Servo leads need a three-pole plug of the JR type, 500,000 a year. It fits 0.64 mm square pins at 2.54 mm pitch, and plugs must stack on rows 2.54 mm apart. Receivers take a plug 7.9 mm wide, keyed by 0.55 mm bevels along both lower edges of its front 9 mm.

Three bought contacts, crimped to 0.9 mm cores, go in from the wire end and must click home and hold against a tug on the lead. Measured from the wire end, each runs from 2.0 to 13.5 mm. Its socket box, from 8.5 mm on, is 1.4 mm wide and 1.0 mm high, with a fixed lance on top: 1.0 mm wide, 0.22 mm high, steep at 8.5 mm and sloping toward the nose. Behind the box the contact is only 0.6 mm high, and its crimp is 1.2 mm high. Someone with a pointed tool should be able to release a contact.

Stacking fixes the height: 2.5 mm, with the sockets in the middle, fits rows 2.54 mm apart. The lance doesn't spring, so the housing has to. That calls for nylon, injection moulded.

Each pole has a finger 2 mm long and 1.5 mm wide in the upper wall, cut free by a window. A barb under its tip sits 0.2 mm lower than the top of the lance. The finger lifts as the lance passes, then drops behind its steep end at 8.5 mm. The fingers slope down by 0.25 mm toward the tip, which thins them ahead of the barb and keeps the strain within an estimated 4 %. The window also lets a pointed tool lift a finger.

The contact rooms taper toward the nose, where they leave 0.05 mm of play in height, so each socket lines up with its mouth. The mouths are 0.9 mm square and flare outward through a 0.8 mm nose wall, to lead the pins in.

The model, in CadQuery:

```python
"""Plug housing. X runs from the wire end to the nose, z = 0 is the underside."""

import math
import cadquery as cq

DRAFT = 0.6
PLAY = 0.1
PLUG_L, PLUG_W, PLUG_H, PLUG_PITCH, PLUG_EDGE = 14.4, 7.9, 2.5, 2.54, 0.4
PLUG_WALL, PLUG_NOSE = 0.45, 0.8
BEVEL, BEVEL_X, BEVEL_RAMP = 0.55, 4.4, 0.6
FINGER_ROOT, FINGER_TIP, FINGER_W = 6.4, 8.4, 1.5
WINDOW_END, WINDOW_W = 10.6, 7.2
CAVITY_W, BARB, BARB_RAMP, BARB_LAND = 1.85, 0.28, 0.6, 0.15
FINGER_DIP = 0.25  # the fingers taper, to lift 0.2 over the lance within 4 % of strain
MOUTH, MOUTH_FLARE = 0.9, 20
CONTACT_H = 1.0
CONTACT_PLAY = 0.05  # in the height of a contact's room, at the nose
SLOPE = math.tan(math.radians(DRAFT))

POLES = [k * PLUG_PITCH for k in (-1, 0, 1)]  # ground, supply, signal
SOCKET_Z = PLUG_H / 2
BARB_Z = PLUG_H - PLUG_WALL - BARB


def at_poles(body):
    """The same body at each of the three poles."""
    return (
        cq.Workplane("XY")
        .pushPoints([(0, y) for y in POLES])
        .eachpoint(lambda loc: body.val().moved(loc))
    )


def plug_cavities():
    """Rooms of the three contacts; their roof drops toward each finger's tip as a barb."""
    floor, roof = BARB_Z - CONTACT_H - CONTACT_PLAY - (PLUG_L - PLUG_NOSE) * SLOPE, PLUG_H - PLUG_WALL
    barb = (
        cq.Workplane("XZ")
        .polyline([
            (FINGER_TIP - BARB_LAND - BARB_RAMP, roof),
            (FINGER_TIP - BARB_LAND, BARB_Z),
            (PLUG_L, BARB_Z),
            (PLUG_L, PLUG_H),
        ])
        .close()
        .extrude(CAVITY_W, both=True)
    )
    room = (
        cq.Workplane("YZ")
        .center(0, (floor + roof) / 2)
        .rect(CAVITY_W, roof - floor)
        .extrude(PLUG_L - PLUG_NOSE, taper=DRAFT)
        .cut(barb)
    )
    return at_poles(room)


def plug_window():
    """The window, and the slits that free the three latch fingers."""
    top = cq.Workplane("XY").workplane(offset=PLUG_H)
    fingers = (
        top.pushPoints([((FINGER_ROOT + FINGER_TIP) / 2, y) for y in POLES])
        .rect(FINGER_TIP - FINGER_ROOT, FINGER_W)
        .extrude(-PLUG_WALL - BARB)
    )
    dip = (
        cq.Workplane("XZ")
        .polyline([(FINGER_ROOT, PLUG_H), (FINGER_TIP, PLUG_H - FINGER_DIP), (FINGER_TIP, PLUG_H)])
        .close()
        .extrude(WINDOW_W / 2, both=True)
    )
    return (
        cq.Workplane("XY", origin=((FINGER_ROOT + WINDOW_END) / 2, 0, PLUG_H))
        .rect(WINDOW_END - FINGER_ROOT, WINDOW_W)
        .extrude(-PLUG_WALL - BARB)
        .cut(fingers)
        .union(dip)
    )


def plug_mouths():
    """Flared ways in for the three pins."""
    wide = MOUTH + 2 * PLUG_NOSE * math.tan(math.radians(MOUTH_FLARE))
    mouth = (
        cq.Workplane("YZ", origin=(PLUG_L - PLUG_NOSE, 0, SOCKET_Z))
        .rect(MOUTH, MOUTH)
        .workplane(offset=PLUG_NOSE)
        .rect(wide, wide)
        .loft(ruled=True)
    )
    return at_poles(mouth)


housing = (
    cq.Workplane("XY")
    .center(PLUG_L / 2, 0)
    .rect(PLUG_L, PLUG_W)
    .extrude(PLUG_H)
    .edges("|Z")
    .fillet(PLUG_EDGE)
)

# The two bevels that key a JR plug, which run out in a ramp
for y in (-PLUG_W / 2, PLUG_W / 2):
    bevel = (
        cq.Workplane("YZ", origin=(BEVEL_X, y, 0))
        .polygon(4, 2 * PLAY)
        .workplane(offset=BEVEL_RAMP)
        .polygon(4, 2 * BEVEL)
        .workplane(offset=PLUG_L - BEVEL_X - BEVEL_RAMP)
        .polygon(4, 2 * BEVEL)
        .loft(ruled=True)
    )
    housing = housing.cut(bevel)

for hollow in (plug_cavities, plug_window, plug_mouths):
    housing = housing.cut(hollow())

result = housing
```
